This is the chassis of a small clap-controlled robot frog, and everything bolts to it. 20,000 a year. Positions are x back from a line 0.5 ahead of the nose and y to the right of the centreline, in mm.

- From above it should read as a frog.
- M3 screws at (10, ±18.5) and (50, ±21). M2 screws at (53.5, ±10), (61, ±48) and (55, 0). A 2 mm tapping screw from above at (24.5, 0).
- From below: locating collars 3 mm across and 0.9 high at (25.5, ±29) and (73, ±29), and 0.8 mm wire ends that rise 2.0 at (14.2, ±20.5). Neither may show on top.
- Twisted pairs of 1.3 mm leads pass through at (64.5, -21), one pair, and (52, 36.5), two pairs.
- The rear wheels turn about x = 69, with their inner faces at y = ±59.
- The robot weighs 320 g at most.
- Our moulding machines take nothing over 60 mm across.

At roughly 90 by 115 mm this is too big for the moulding machines, and the load is only a few newtons. Plywood, cut on the router and painted, does the job without a mould.

I make it 3 mm thick. The wire ends need blind holes 2.2 deep, which leaves 0.8 mm of wood above them, so the top stays closed. The collars get 3.2 mm holes, 1.2 deep. All the blind holes open downward, so the router drills and cuts everything from the underside in one setting.

The frog comes from the outline: an arched nose between two peaks, a notch in each flank and a bowed tail. Inside corners have a 1.2 mm radius for the cutter. The hips reach y = 57, which leaves 2 mm to the wheels. Clearance holes are 3.2 for M3 and 2.2 for M2, the tapping screw gets a 1.4 pilot, and the leads pass through 5 mm holes.

CAD program (CadQuery, mm):

```python
"""Plate."""

import cadquery as cq

LEFT, RIGHT = -1, 1
SIDES = (LEFT, RIGHT)
PLATE_T = 3
NOSE, BROW, PEAK = (0.5, 0), (5.5, 27.5), (2.5, 33.5)
JOWL, NOTCH = (18, 42), [(33.5, 48.5), (39, 44), (45, 46.5), (40.5, 50.5)]
FLANK, HIP = (52, 53), [(63, 55), (64, 56.5), (83, 57), (84, 44)]
TAIL = (89.5, 0)
PLATE_INNER_R = 1.2  # the router's corners
PLATE_OUTER_R = 0.6
M3_HOLE, M2_HOLE = 3.2, 2.2
FORK_SCREW = (10, 18.5)
POST_AT = (50, 21)
CLIP_SCREW_X = 55
WIRE_HOLE_D = 5
WIRE_HOLES = {LEFT: (64.5, -21), RIGHT: (52, 36.5)}
PILOT_D = 1.4  # for the tapping screw, and for the blind holes that take the wire ends
PEG_HOLE_DEPTH, PRONG_HOLE_DEPTH = 1.2, 2.2  # blind from below, for the gearboxes' pegs and the fork legs' prongs
GEARBOX_Y = 29
SLOT_Y = 19
INNER_SLOT_X, OUTER_SLOT_X = 53.5, 61
PEG_X = (25.5, 73)
EYE_R = 2
PRONG_X = 14.2
HOLDER_X = 39.75
HOLDER_HOLE_X = CLIP_SCREW_X - HOLDER_X


def mirrored(points):
    return [(x, -y) for x, y in points]


def plate_blank():
    jowl, flank, peak, brow = mirrored([JOWL, FLANK, PEAK, BROW])
    notch, hip = mirrored(NOTCH[::-1]), mirrored(HIP[::-1])
    frog = (
        cq.Workplane("XY")
        .moveTo(*BROW)
        .lineTo(*PEAK)
        .threePointArc(JOWL, NOTCH[0])
        .polyline(NOTCH[1:], includeCurrent=True)
        .threePointArc(FLANK, HIP[0])
        .polyline(HIP[1:], includeCurrent=True)
        .threePointArc(TAIL, hip[0])
        .polyline(hip[1:], includeCurrent=True)
        .threePointArc(flank, notch[0])
        .polyline(notch[1:], includeCurrent=True)
        .threePointArc(jowl, peak)
        .lineTo(*brow)
        .threePointArc(NOSE, BROW)
        .close()
        .extrude(PLATE_T)
    )
    for corners, radius in (([BROW, NOTCH[1], NOTCH[2], HIP[0], HIP[3]], PLATE_INNER_R), ([PEAK, NOTCH[0], NOTCH[3], HIP[1], HIP[2]], PLATE_OUTER_R)):
        spots = [cq.Vector(x, y, PLATE_T / 2) for x, y in corners + mirrored(corners)]
        frog = (
            frog.edges("|Z")
            .filter(lambda e: any((e.Center() - spot).Length < 0.01 for spot in spots))
            .fillet(radius)
        )
    return frog


M3_HOLES = [(x, side * y) for x, y in (FORK_SCREW, POST_AT) for side in SIDES]
GEARBOX_HOLES = [(x, side * (GEARBOX_Y + y)) for side in SIDES for x, y in ((INNER_SLOT_X, -SLOT_Y), (OUTER_SLOT_X, SLOT_Y))]
M2_HOLES = GEARBOX_HOLES + [(CLIP_SCREW_X, 0)]
PILOT_AT = (HOLDER_X - HOLDER_HOLE_X, 0)
PEGS = [(x, side * GEARBOX_Y) for side in SIDES for x in PEG_X]
PRONGS = [(PRONG_X, side * (FORK_SCREW[1] + EYE_R)) for side in SIDES]

plate = plate_blank()
for places, d in ((M3_HOLES, M3_HOLE), (M2_HOLES, M2_HOLE), (list(WIRE_HOLES.values()), WIRE_HOLE_D), ([PILOT_AT], PILOT_D)):
    plate = plate.faces(">Z").workplane(origin=(0, 0, 0)).pushPoints(places).hole(d)
for places, d, depth in ((PEGS, M3_HOLE, PEG_HOLE_DEPTH), (PRONGS, PILOT_D, PRONG_HOLE_DEPTH)):
    plate = plate.cut(cq.Workplane("XY").pushPoints(places).circle(d / 2).extrude(depth))

result = plate
```
